Customers bolt their cutting or welding head to this part, the last piece of a 20 kg robot arm. Its front must have the holes and recess of ISO 9409-1-50-4-M6: four M6 on a 50 mm circle, a 31.5 mm recess and a 6 mm pin hole at 0°. That face lies 15 mm ahead of the reducer's output, which is 76 mm across and has eight M5 threads on a 66 mm circle from 22.5° and a 4 mm pin hole at 180°. The reducer's fixed nose, 86 mm across, ends 4 mm behind the output's face. A zero mark with two M3 screws, 7 mm apart, goes on the rim at 90°. Twist peaks at 178 N m. Heads are changed often, among spatter and fume. Plan for 300 a year.

Threads and recess see many tool changes, so the flange is C45 steel rather than aluminium, turned from bar and nickel-plated against fume.

It is a disc 104 mm across and 18 mm thick. The back has a 76 mm recess, 3 mm deep, which centres it on the output. The rim around it stays 1 mm clear of the fixed nose.

Eight M5 screws go in from the front, with their heads sunk 6 mm so that the tool face stays flat. At about 8 kN each they hold 8 × 8,000 × 0.15 × 0.033 = 317 N m by friction, against 178. A 4 mm pin, pressed in from behind, only sets the angle.

The tool's M6 threads are 10 mm deep and blind: 1.5 mm of steel remains under the drilling, so no dirt gets through to the reducer. A flat on the rim seats the zero mark.

The part in CadQuery (millimetres):

```python
"""Tool flange. The tool face is up; z = 0 is the back of the rim, 3 mm behind the face of the reducer's output."""

import cadquery as cq

STOCK = 3
LEAD_IN = 0.5
PITCH = {3: 0.5, 4: 0.7, 5: 0.8, 6: 1, 8: 1.25, 10: 1.5, 12: 1.75}
TAP_DRILL = {3: 2.5, 4: 3.3, 5: 4.2, 6: 5, 8: 6.8, 10: 8.5, 12: 10.2}
CLEAR = {3: 3.4, 4: 4.5, 5: 5.5, 6: 6.6, 8: 9, 10: 11, 12: 13.5}
DOWELS = {4: 10, 6: 16, 8: 16}  # ISO 2338: length
WAVE_OUTPUT = 76
TWIST_BOLT_R = 33
FLANGE_D, FLANGE_THICK = 104, 18
FLANGE_PILOT_DEEP = 3
TOOL_CIRCLE, TOOL_RECESS, TOOL_DOWEL = 50, 31.5, 6  # ISO 9409-1-50-4-M6
MARK_HOLES = 7


def cutter(d, depth, drill, deep):
    """The room that one hole takes, with the drilling under its thread or reamed length."""
    return (
        cq.Workplane("XZ")
        .polyline([(0, 0.5), (d / 2, 0.5), (d / 2, -depth), (drill / 2, -depth), (drill / 2, -deep), (0, -deep - 0.3 * drill)])
        .close()
        .revolve(360, (0, 0, 0), (0, 1, 0))
        .val()
    )


def reamed(places, d, depth):
    tool = cutter(d, depth, d - 0.2, depth + 1.5)
    return places.eachpoint(lambda place: tool.moved(place), True)


def tapped(places, size, depth):
    tool = cutter(size, depth, TAP_DRILL[size], depth + 2 * PITCH[size])
    return places.eachpoint(lambda place: tool.moved(place), True)


TOOL_FACE = cq.Plane(origin=(0, 0, FLANGE_THICK), xDir=(1, 0, 0), normal=(0, 0, 1))
OUTPUT_FACE = cq.Plane(origin=(0, 0, FLANGE_PILOT_DEEP), xDir=(1, 0, 0), normal=(0, 0, -1))
TWIST_MARK = cq.Plane(origin=(0, FLANGE_D / 2 - 1, FLANGE_THICK / 2), xDir=(1, 0, 0), normal=(0, 1, 0))

flange = (
    cq.Workplane("XZ")
    .polyline([
        (FLANGE_D / 2 - LEAD_IN, 0),
        (FLANGE_D / 2, LEAD_IN),
        (FLANGE_D / 2, FLANGE_THICK - LEAD_IN),
        (FLANGE_D / 2 - LEAD_IN, FLANGE_THICK),
        (TOOL_RECESS / 2 + LEAD_IN, FLANGE_THICK),
        (TOOL_RECESS / 2, FLANGE_THICK - LEAD_IN),
        (TOOL_RECESS / 2, FLANGE_THICK - 6),
        (0, FLANGE_THICK - 6),
        (0, FLANGE_PILOT_DEEP),
        (WAVE_OUTPUT / 2, FLANGE_PILOT_DEEP),
        (WAVE_OUTPUT / 2, LEAD_IN),
        (WAVE_OUTPUT / 2 + LEAD_IN, 0),
    ])
    .close()
    .revolve(360, (0, 0, 0), (0, 1, 0))
)

# mark flat
flange = flange.cut(cq.Workplane(TWIST_MARK).circle(28 / 2).extrude(STOCK))

# output bolts and their head seats
flange = (
    flange.copyWorkplane(cq.Workplane(TOOL_FACE))
    .polarArray(TWIST_BOLT_R, 22.5, 360, 8)
    .cboreHole(CLEAR[5], 9.5, 6)
)

# output dowel, pressed in half its length deep
flange = flange.cut(reamed(cq.Workplane(OUTPUT_FACE).pushPoints([(-TWIST_BOLT_R, 0)]), 4, DOWELS[4] / 2))

# tool bolts and dowel
flange = flange.cut(tapped(cq.Workplane(TOOL_FACE).polarArray(TOOL_CIRCLE / 2, 45, 360, 4), 6, 10))
flange = flange.cut(reamed(cq.Workplane(TOOL_FACE).pushPoints([(TOOL_CIRCLE / 2, 0)]), TOOL_DOWEL, 8))

# mark bolts
flange = flange.cut(tapped(cq.Workplane(TWIST_MARK).pushPoints([(-MARK_HOLES / 2, 0), (MARK_HOLES / 2, 0)]), 3, 7))

result = flange
```
